A gripper's finger is bolted to this sliding jaw, and a pinion drives it. Two identical jaws face each other, turned by 180 degrees. Datum: middle of the sole at the outer end, y inward, z up.

- Anodised track: foot slot 9 wide and 4 high, neck slot 4 wide, track top at z 6.5. Sliding play about 0.06 mm before hard anodising, 0.035 mm after it.
- Room along y: 36 mm.
- Pinion: module 0.5, 16 teeth, 20 degrees, axis at x 7.75, face from z -0.4 to 3.8. With the gripper open it stands at y 32.7 for one jaw and 23.3 for the other, and a tooth points at each jaw. Both jaws then travel 20 mm, which brings it nearer the outer end.
- Stop pin: 2 mm, 1 mm into the sole, at x -1; y 28 open, y 8 shut.
- Finger: sits at z 8.5 on a 4 mm fork; M2 screws at y 3 and 11, 2 mm dowel at y 7.
- Rack force 150 N at peak; grip 100 N at z 29.
- 3,000 a year.

One part has to slide, carry teeth and hold a finger, in a section 8.5 mm square. Martensitic stainless 420 can be milled and threaded soft, then hardened for the teeth and sliding faces. Sole, shoulders and neck are ground afterwards, which removes the distortion. A relief 0.15 mm deep at the neck's root gives the grinding wheel room to run out.

Foot height and neck width are both 3.94 mm, for the 0.06 mm of play in the bare track. Hard anodising takes up 0.025 mm of it, so the jaw runs with 0.035 mm. The 8.5 mm foot clears its slot at the sides, so only the neck steers. Length is 35.5 mm, nearly all the room, because a long jaw tips least under the grip.

The rack has 22 gaps, covering the pinion's path on either side. The two open positions lie six tooth pitches apart, so one rack suits both. At 150 N a tooth 1.2 mm thick at its root sees about 190 MPa.

A closed groove in the sole stops the jaw 0.15 mm past open and 0.4 mm past shut.

The part in build123d (millimetres):

```python
"""Jaw. Origin under the outer end; the rack faces +x."""

from functools import cache
from math import pi, radians, tan
from build123d import *

WIDE = 56
LEAD_IN = 0.3
STROKE = 40
PITCH = {1.6: 0.35, 2: 0.4, 2.5: 0.45, 3: 0.5, 4: 0.7, 10: 1}
PIN_D = 2
M2_THREAD = 4.7
DOWEL_ROOM = 3.5
TRACK_X = 7.75
SLOT_H = 4
NECK_SLOT = 4
SLIDE_PLAY = 0.06  # the hard anodising takes up 0.025 of it
JAW_L, JAW_H, FOOT_W = 35.5, 8.5, 8.5
FOOT_H, NECK_W = SLOT_H - SLIDE_PLAY, NECK_SLOT - SLIDE_PLAY
JAW_SCREWS = (3, 11)
JAW_DOWEL = 7
STOP_PIN = (-8.75, 0)  # from the gripper's middle, where this jaw's own middle lies at x -7.75
STOP_W, STOP_DEPTH = 2.4, 1.3
PAST_OPEN, PAST_SHUT = 0.15, 0.4  # room in the groove: the fingers meet before the pins do
PRESSURE_ANGLE = 20
BACKLASH = 0.03
RACK_M, PINION_TEETH, RACK_GAPS = 0.5, 16, range(-17, 5)
PINION_R = RACK_M * PINION_TEETH / 2
RELIEF_W = 0.8
RELIEF_DEPTH = 0.15


def drill_depth(m, depth):
    """Depth at full diameter of the core hole under a thread of that depth."""
    return round(depth + 1.5 * PITCH[m] + 0.1, 1)


@cache
def blind_hole(d, depth, m=0, thread=0):
    """A hole down from z = 0 that ends in a 140 degree point, with a thread M m at its mouth."""
    point = d / 2 * tan(radians(20))
    mouth = [(m / 2, 0), (m / 2, -thread), (d / 2, -thread)] if m else [(d / 2, 0)]
    with BuildPart() as hole:
        with BuildSketch(Plane.XZ):
            Polygon((0, -depth - point), (d / 2, -depth), *mouth[::-1], (0, 0), align=None)
        revolve(axis=Axis.Z)
    return hole.part


def tapped(m, depth):
    return blind_hole(m - PITCH[m], drill_depth(m, depth), m, depth)


def sink(tool, plane, spots):
    """Sinks a hole into the piece in hand at each spot of a face."""
    with Locations(plane), Locations(*spots):
        add(tool, mode=Mode.SUBTRACT)


def mirrored(half):
    """Corners (x, y, radius) of an outline from its half on one side of x = 0."""
    return half + [(-x, y, r) for x, y, r in half[::-1]]


def rounded(corners):
    """A sketch through corners (x, y, radius), given anticlockwise."""
    with BuildSketch() as outline:
        Polygon(*[c[:2] for c in corners], align=None)
        for x, y, r in corners:
            if r:
                fillet(outline.vertices().sort_by_distance((x, y, 0))[0], r)
    return outline.sketch


RACK_LINE = TRACK_X - PINION_R
RACK_AT = [WIDE / 2 + k * pi * RACK_M for k in RACK_GAPS]
STOP_X = STOP_PIN[0] + TRACK_X
STOP_ENDS = (WIDE / 2 + STOP_PIN[1] - STROKE / 2 - PIN_D / 2 - PAST_SHUT, WIDE / 2 + STOP_PIN[1] + PIN_D / 2 + PAST_OPEN)
JAW_SECTION = mirrored([(FOOT_W / 2, 0, 0), (FOOT_W / 2, FOOT_H, 0), (NECK_W / 2, FOOT_H, 0), (NECK_W / 2, JAW_H, 0)])

top = Plane.XY.offset(JAW_H)
with BuildPart() as jaw:
    extrude(Plane.XZ * rounded(JAW_SECTION), amount=-JAW_L)
    # Lead-ins for the slot at both ends, and for the pinion along the sole
    chamfer(jaw.faces().filter_by(Axis.Y).edges() + jaw.edges().filter_by(Axis.Y).group_by(Axis.Z)[0], LEAD_IN)

    # Reliefs for the grinding wheel at the root of the neck
    with Locations((0, 0, FOOT_H)), PolarLocations(NECK_W / 2 - RELIEF_DEPTH, 2):
        Box(1, 2 * JAW_L, RELIEF_W, align=(Align.MIN, Align.CENTER, Align.MIN), mode=Mode.SUBTRACT)

    half, slope = (pi * RACK_M / 2 + BACKLASH) / 2, tan(radians(PRESSURE_ANGLE))
    root, tip = -1.25 * RACK_M, 1.2 * RACK_M
    with BuildSketch():
        with Locations(*[(RACK_LINE, y) for y in RACK_AT]):
            Polygon((root, -half - root * slope), (tip, -half - tip * slope), (tip, half + tip * slope), (root, half + root * slope), align=None)
    extrude(amount=FOOT_H, mode=Mode.SUBTRACT)

    # Closed groove for the stop pin
    with BuildSketch():
        with Locations((STOP_X, sum(STOP_ENDS) / 2)):
            SlotOverall(STOP_ENDS[1] - STOP_ENDS[0], STOP_W, rotation=90)
    extrude(amount=STOP_DEPTH, mode=Mode.SUBTRACT)

    sink(tapped(2, M2_THREAD), top, [(0, y) for y in JAW_SCREWS])
    sink(blind_hole(PIN_D, DOWEL_ROOM), top, [(0, JAW_DOWEL)])

result = jaw.part
```
